A ring around a chopping board floats on two posts. Your part is its slide on one of them. Heights are from the deck.

The post is 15.7 mm thick with a 19 mm head, whose top is at 50 mm. From there a removable 15.7 mm stem continues to a 26 mm cap, its underside at 108 mm. A spring of 20 mm bore and 23.2 mm outside diameter fills the top 32 mm under the cap and presses your part down.

A round boss, 14 mm across and 24 mm long, is welded to your part at 62 mm height, square to the post; its outer end is 35.5 mm from the post's axis. It leads to the ring.

From its normal place the slide must be able to rise 8 mm, then stop, and sink 12 mm as the board wears. With cap and stem off, it lifts away over the head. Washed daily; 200 a year.

Everything is round about one axis, so it is turned from 304 bar, 25 mm across and 60 mm long, with its foot 40 mm above the deck.

The lower mouth is 20 mm wide and goes over the post's head. It is 22 mm deep, which puts its roof 12 mm above the head: that is the sinking travel. Above it, a 16 mm bore slides on the 15.7 mm stem.

Outside, a shoulder at 76 mm height seats the spring. The 19 mm neck above guides the spring from within and ends at 100 mm, so it meets the cap after 8 mm of rise. No separate stop is needed. The neck's wall is 1.5 mm.

A flat milled 11.5 mm from the axis seats the boss. The bore is reamed after welding, since the heat can pull it out of round.

CAD program (build123d, mm):

```python
"""Far sleeve. It is drawn with z = 0 at its foot, 40 above the deck; DECK_Z and SLEEVE_Z are heights above the floor."""

from math import hypot
from build123d import *

LEAD_IN = 0.5
DECK_Z = 430
BOARD_T = 30
DISC_T = 9
DISC_Z = DECK_Z + 9
BOARD_Z = DISC_Z + DISC_T
BOARD_TOP = BOARD_Z + BOARD_T
WEAR = 10      # what refacing the board and regrinding a blade may take off together
STAY_H = 14
POST_H = 108
POST_STUB = 50
SLEEVE_MOUTH, SLEEVE_BORE = {"near": 17, "far": 20}, {"near": 14, "far": 16}
SLEEVE_D, SLEEVE_H, SLEEVE_Z, SLEEVE_NECK_D, RING_LIFT = 25, 36, 470, 19, 8
SLEEVE_MOUTH_H = DECK_Z + POST_STUB - SLEEVE_Z + WEAR + 2      # the ring follows the board down by all its wear, and 2 more
SLEEVE_BOSS_D = 14
SLEEVE_FLAT = 11.5
SPRING_L = DECK_Z + POST_H - SLEEVE_Z - SLEEVE_H


def between(a, b, t):
    return [p + (q - p) * t for p, q in zip(a, b)]


def corners(profile):
    """A turned outline as (radius, z), from (diameter, z) or (diameter, z, chamfer)."""
    points, out = [(p[0] / 2, p[1]) for p in profile], []
    for k, (here, given) in enumerate(zip(points, profile)):
        if len(given) == 2:
            out.append(here)
            continue
        for other in (points[k - 1], points[(k + 1) % len(points)]):
            out.append(tuple(between(here, other, given[2] / hypot(other[0] - here[0], other[1] - here[1]))))
    return out


def half_section(profile):
    """The sketch that revolves about Z into a turned piece."""
    with BuildSketch(Plane.XZ) as sketch:
        with BuildLine():
            Polyline(corners(profile), close=True)
        make_face()
    return sketch.sketch


SLEEVE_TOP = SLEEVE_H + SPRING_L - RING_LIFT      # the neck guides the spring and stops under the cap
SLEEVE_BOSS_H = BOARD_TOP + STAY_H - SLEEVE_Z


def sleeve_profile(side):
    mouth, bore = SLEEVE_MOUTH[side], SLEEVE_BORE[side]
    return [(mouth, 0), (SLEEVE_D, 0, LEAD_IN), (SLEEVE_D, SLEEVE_H, LEAD_IN), (SLEEVE_NECK_D, SLEEVE_H), (SLEEVE_NECK_D, SLEEVE_TOP, LEAD_IN), (bore, SLEEVE_TOP),
            (bore, SLEEVE_MOUTH_H), (mouth, SLEEVE_MOUTH_H)]


side = "far"

with BuildPart() as sleeve:
    revolve(half_section(sleeve_profile(side)), Axis.Z)
    with BuildSketch(Plane.YZ.offset(SLEEVE_FLAT)):      # the seat of the welded boss
        with Locations((0, SLEEVE_BOSS_H)):
            Rectangle(SLEEVE_D, SLEEVE_BOSS_D + 0.4)
    extrude(amount=SLEEVE_D, mode=Mode.SUBTRACT)

result = sleeve.part
```
